A window of 58 x 80 mm with corners of 6 opens through the top of a cast cradle into its gear oil; this part must hold the oil in when the cradle swings to 110°, keep coolant and chips out, and come off for service. Measured from the window's middle, the machined face round it has M4 threads at (±35, ±46). Two spindle rings, a filling plug and the casting's rear edge leave 114 x 118 mm for it, fixtures may overhang 26 mm above the face, the bath is vented, and 30 tables are built a year.

With a vented bath, the cover only has to press a seal against a flat face. It is laser-cut from 4 mm S235 to 82 x 104 mm, which fits between the spindle rings and stays well below overhanging fixtures.

The O-ring's groove is milled into the cover, so the casting needs nothing but a flat face and four threads. It runs 3 mm outside the window and is 2.7 wide and 1.5 deep: a 2 mm cord is squeezed by 0.5, and 2.5 mm of steel remains above it. The 4.5 mm screw holes lie outside the groove, where neither oil nor coolant can pass the seal along a screw.

The cover is powder coated on its outside only. The underside stays bare, so that the coating doesn't alter the groove's depth or the seat.

The part in CadQuery (millimetres):

```python
"""Top cover."""

import cadquery as cq

CLEARANCE = {3: 3.4, 4: 4.5, 5: 5.5, 6: 6.6, 8: 9, 10: 11, 12: 13.5}

FACE_GROOVE = (2.7, 1.5)

WINDOW_R = 6
COVER_CORNER_R = 4
FLAT_COVER_T = 4
COVER_LAND = 3  # from the window to a flat cover's O-ring groove

size = (82, 104)
opening = (58, 80)
screw = 4


def rim(by):
    """The window's outline, moved outward, as deep as the groove."""
    return (
        cq.Workplane("XY")
        .rect(opening[0] + 2 * by, opening[1] + 2 * by)
        .extrude(FACE_GROOVE[1])
        .edges("|Z")
        .fillet(WINDOW_R + by)
    )


def window_groove():
    return rim(COVER_LAND + FACE_GROOVE[0]).cut(rim(COVER_LAND))


plate = (
    cq.Workplane("XY")
    .box(*size, FLAT_COVER_T, centered=(True, True, False))
    .edges("|Z")
    .fillet(COVER_CORNER_R)
    .faces(">Z")
    .workplane(origin=(0, 0, FLAT_COVER_T))
    .rarray(2 * 35, 2 * 46, 2, 2)
    .hole(CLEARANCE[screw])
)

result = plate.cut(window_groove())
```
